A robot's camera head turns about a fixed vertical post. Heights are from the mounting plate's top face.

- Plate: 22 mm bore, 8 mm deep; four M4 screws from below on a 40 mm circle at -5°, 55°, 115° and 175°; a 4 mm dowel at 235°, standing 6 mm proud.
- Lip seal, 24 mm bore: 10.5 to 14.5.
- Two bearings, 20 mm bore and 7 mm wide, from 15 and from 37, with a spacer between.
- Worm wheel, 20.03 mm bore, held by an M4 set screw at height 76, direction 270°.
- M20 x 1 lock nut: 84 to 90.
- Two 4 mm cables rise through the middle to a slip ring, 12.44 mm across, which sits in the top end at 91.

Load: 220 N sideways at 142, the shove that tips the robot. Outdoors; 200 a year.

Seal, bearings, wheel and nut all share one axis, so the post is turned from a single bar. The seal rubs on it in the weather, which asks for stainless steel; 303 turns well.

A 52 mm flange, 7 mm thick, carries the four M4 threads and a 4.04 mm dowel hole, so the head returns to its zero after removal. A 21.96 mm pilot centres it in the plate.

Upward the diameters only shrink, so everything slides on from the top: 24 mm for the seal, 20.01 mm for the bearings, then 19.98 mm. The last step lets the inner rings pass freely down to 44, the top of the upper seat. From there the lower ring is pressed on for 29 mm, over the upper seat, to its own. The nut's thread belongs on that top length. A flat at height 76, 9 mm from the axis, takes the set screw.

The 12.5 mm bore fits the slip ring and passes the cables. At the foot of the bearing seat the shove gives 220 × 127 mm on 666 mm³, or 42 MPa.

CAD program (build123d, mm):

```python
"""Pan spindle. Above its bearing seats it is eased, so that the inner rings slide down to them."""

import math
from build123d import *

CUT = Mode.SUBTRACT
Z = Vector(0, 0, 1)
DOWEL_D = 4
DOWEL_SLIP = DOWEL_D + 0.04
JOURNAL_OVER = 0.01
PAN_POSE = 5
HEAD_Z = 705
COLUMN_TOP = 657
HEAD_PLATE_T = 8
SPINDLE_Z = COLUMN_TOP + HEAD_PLATE_T
SPINDLE_PCD = 40
SPINDLE_FLANGE = 7
SPINDLE_PILOT = 22
HEAD_BEARING, SHAFT_BORE, PAN_SEAT = (20, 32, 7), 12.5, 680
PLATE_T = 8
PAN_GAP = HEAD_Z + 4 - PAN_SEAT - 2 * HEAD_BEARING[2]
WORM_HIGH = 19
WHEEL_HUB = 17
WHEEL_SCREW = 9
SHAFT_FLAT = 9
PAN_WHEEL_Z = HEAD_Z + PLATE_T + WORM_HIGH
SLIP_RING_Z = PAN_WHEEL_Z + WHEEL_HUB + 7


def outline(corners):
    """A sketch through corners (u, v) or (u, v, radius); radii that would overlap share their side."""
    points, count = [Vector(c[:2]) for c in corners], len(corners)
    sides = [points[(k + 1) % count] - p for k, p in enumerate(points)]
    need = [c[2] * math.tan(math.radians(sides[k - 1].get_angle(sides[k])) / 2) if len(c) > 2 else 0 for k, c in enumerate(corners)]
    room = [min(1, side.length / (need[k] + need[(k + 1) % count] + 1e-12)) for k, side in enumerate(sides)]
    back = [need[k] * min(room[k - 1], room[k]) for k in range(count)]
    ends = [(p - sides[k - 1].normalized() * back[k], p + sides[k].normalized() * back[k]) for k, p in enumerate(points)]
    with BuildSketch() as sketch:
        with BuildLine():
            for k, (start, end) in enumerate(ends):
                if (start - ends[k - 1][1]).length > 1e-6:
                    Line(ends[k - 1][1], start)
                if back[k]:
                    TangentArc(start, end, tangent=sides[k - 1])
        make_face()
    return sketch.sketch


def circle_of(count, d, first=0):
    turns = [math.radians(first + 360 * k / count) for k in range(count)]
    return [(d / 2 * math.cos(t), d / 2 * math.sin(t)) for t in turns]


def block(x0, x1, y0, y1, z0, z1, mode=Mode.ADD):
    with Locations(((x0 + x1) / 2, (y0 + y1) / 2, (z0 + z1) / 2)):
        Box(abs(x1 - x0), abs(y1 - y0), abs(z1 - z0), mode=mode)


def turned(corners, mode=Mode.ADD):
    """Revolves an outline in (radius, z) about z."""
    revolve(Plane.XZ * outline(corners), Axis.Z, mode=mode)


def bosses(d, points, way, length, mode=Mode.ADD):
    with Locations([Plane(Vector(p), z_dir=way) for p in points]):
        Cylinder(d / 2, length, align=(Align.CENTER, Align.CENTER, Align.MIN), mode=mode)


def holes(d, points, way, depth):
    bosses(d, points, way, depth, CUT)


def spindle_screws(turn=0):
    """Four of the circle's six places; their screws come up through the mounting plate."""
    return circle_of(6, SPINDLE_PCD, turn)[:4]


def spindle_dowel(turn=0):
    """It keeps the pan's zero when the head is taken off."""
    return circle_of(6, SPINDLE_PCD, turn)[4:5]


r, bore, pilot, eased = (HEAD_BEARING[0] + JOURNAL_OVER) / 2, SHAFT_BORE / 2, SPINDLE_PILOT / 2 - 0.02, HEAD_BEARING[0] / 2 - 0.01
seat_z, wheel, top = (z - SPINDLE_Z for z in (PAN_SEAT, PAN_WHEEL_Z, SLIP_RING_Z))
seat_top = seat_z + 2 * HEAD_BEARING[2] + PAN_GAP
with BuildPart() as part:
    turned([(bore, -3), (pilot - 0.5, -3), (pilot, -2.5), (pilot, 0), (26, 0), (26, SPINDLE_FLANGE), (12, SPINDLE_FLANGE), (12, seat_z - 0.5), (11.7, seat_z), (r, seat_z),
            (r, seat_top), (eased, seat_top + 1), (eased, top - 0.7), (eased - 0.7, top), (bore, top)])
    block(-r, r, -r, -SHAFT_FLAT, wheel + WHEEL_SCREW - 4, wheel + WHEEL_SCREW + 4, CUT)
    holes(4, spindle_screws(-PAN_POSE), Z, SPINDLE_FLANGE)
    holes(DOWEL_SLIP, spindle_dowel(-PAN_POSE), Z, SPINDLE_FLANGE)

result = part.part
```
